Please design the plate that closes the head of a microplate sealer from above. From the track's middle, x runs towards the loading end and y forward, in mm.

It rests on two 8 mm walls, at y = -58 to -50 and 50 to 58. The rear wall's notch runs from x = -100.5 to 55.5.

Below it:
- two coil springs, 7.4 bore, at (-2, ±35), up to 51 N each, preload set from above
- two M5 x 18 spring plungers at (38, ±46), 18 N each
- the cutter's guide, 20 x 56, centred at (1, 0)
- a sensor with M3 holes at (-80, 3) and (-80, -9)

Above it, the reel bracket lies flat from x = -107 to -5 and y = -60 to -14, with M4 holes at x = -90 and -22, y = -40 and -22. A 50 N push on the reel acts 118 above and 70 in front of the bracket's front edge.

Wiped with ethanol; 80 a year.

Everything hangs from this part or stands on it, so a flat plate with holes will do. I use 6 mm 6061 aluminium, 155 x 116 mm, laser-cut, drilled, tapped and anodised. It has 0.5 mm of play at each end of the notch.

Six M3 screws go down into the middles of the two walls, and two more hold the cutter's guide. Their heads are sunk 0.25 mm below the surface, because the reel bracket lies over one of them, at (-93, -54).

An M10 thread sits over each spring. A set screw there reaches into the spring's bore and sets its preload from above. As drawn, the reel bracket's straight edge covers 2 mm of the rear thread, so the screw can't come out, and a 5 mm key passes the edge by only 0.1 mm. The thread has to stay over its spring, so I ask the bracket's designer for a notch in that edge, from x = -8 to -5 and y = -41 to -29. With it, the screw clears the bracket by 1 mm. The plungers screw into M5 threads.

The thickness comes from the reel bracket. The push tips it about its front edge with 50 N x 137 mm = 6.9 N m. If the rear pair of screws, 26 mm from that edge, took it all, each would pull 6900 / 26 / 2 = 130 N. The 6 mm plate offers an M4 screw up to 1.5 diameters of thread.

The model, in build123d:

```python
"""Head top."""

from build123d import *

UP = (0, 0, 1)
FRONT = (0, 1, 0)
RIGHT = (1, 0, 0)
LEFT = (-1, 0, 0)
BELOW = (Align.CENTER, Align.CENTER, Align.MAX)
CUT = Mode.SUBTRACT


def grid(us, vs):
    return [(u, v) for u in us for v in vs]


def pair(half, middle=0):
    return middle - half, middle + half


CLEAR = {2.5: 2.9, 3: 3.4, 3.5: 3.9, 4: 4.5, 5: 5.5, 6: 6.6}
SINK = {3: 6.3, 3.5: 8.2, 4: 9.4, 5: 10.4, 6: 12.6}  # ISO 15065
BULK_T = 8
TRACK_Y = 400
SENSOR_HOLES = pair(6, -5)
TOP_T = 6
TOP_X = (-100, 55)
HEAD_Y = 50
FACE_T = 8
TOP_HOLES, TOP_SUNK = grid((-93, -2, 30), pair(HEAD_Y + FACE_T / 2)), 0.25  # the heads lie clear under the reel bracket
SPRINGS = grid([-2], pair(35))
CAM_X = -80
HOLDER_X = 11
GUIDE = (20, 56, 17.5)
GUIDE_HOLES = pair(12)
PLUNGERS = grid([38], pair(46))
LIFT_SENSOR = (CAM_X, -8)
HUB = (-56, 346, 343)
ANGLE_FEET = grid(pair(34), (14, 32))
IDLER = (119.5, -63.5)
IDLER_D = 16
FEED_SENSOR = IDLER[0], IDLER[1] + IDLER_D / 2 + 16.5


def at(point, way=UP, x=None):
    """A place whose z points along way."""
    return Plane(point, x_dir=x or (FRONT if way in (LEFT, RIGHT) else RIGHT), z_dir=way).location


def on_z(z, points, about=(0, 0)):
    return [(x + about[0], y + about[1], z) for x, y in points]


def block(xs, ys, zs, mode=Mode.ADD):
    with Locations((min(xs), min(ys), min(zs))):
        Box(abs(xs[1] - xs[0]), abs(ys[1] - ys[0]), abs(zs[1] - zs[0]), align=Align.MIN, mode=mode)


def drill(points, way, d, depth, sink=0):
    """Holes into a face that looks along way."""
    with Locations(*[at(p, way) for p in points]):
        Cylinder(d / 2, depth, align=BELOW, mode=CUT)
        if sink:
            Cone(d / 2, sink / 2, (sink - d) / 2, align=BELOW, mode=CUT)


GUIDE_SEATS = grid([HOLDER_X - GUIDE[0] / 2], GUIDE_HOLES)
LIFT_SEATS, FEED_SEATS = [[(x, middle - u) for u in SENSOR_HOLES] for x, middle in (LIFT_SENSOR, FEED_SENSOR)]

with BuildPart() as top:
    block(TOP_X, (-HEAD_Y - BULK_T, HEAD_Y + FACE_T), (-TOP_T, 0))
    drill(on_z(0, TOP_HOLES + GUIDE_SEATS), UP, CLEAR[3], TOP_T, SINK[3] + 2 * TOP_SUNK)
    for points, d in ((SPRINGS, 10), (PLUNGERS, 5), (LIFT_SEATS, 3)):
        drill(on_z(0, points), UP, d, TOP_T)
    drill(on_z(0, ANGLE_FEET, (HUB[0], HUB[1] - TRACK_Y)), UP, 4, TOP_T)

result = top.part
```
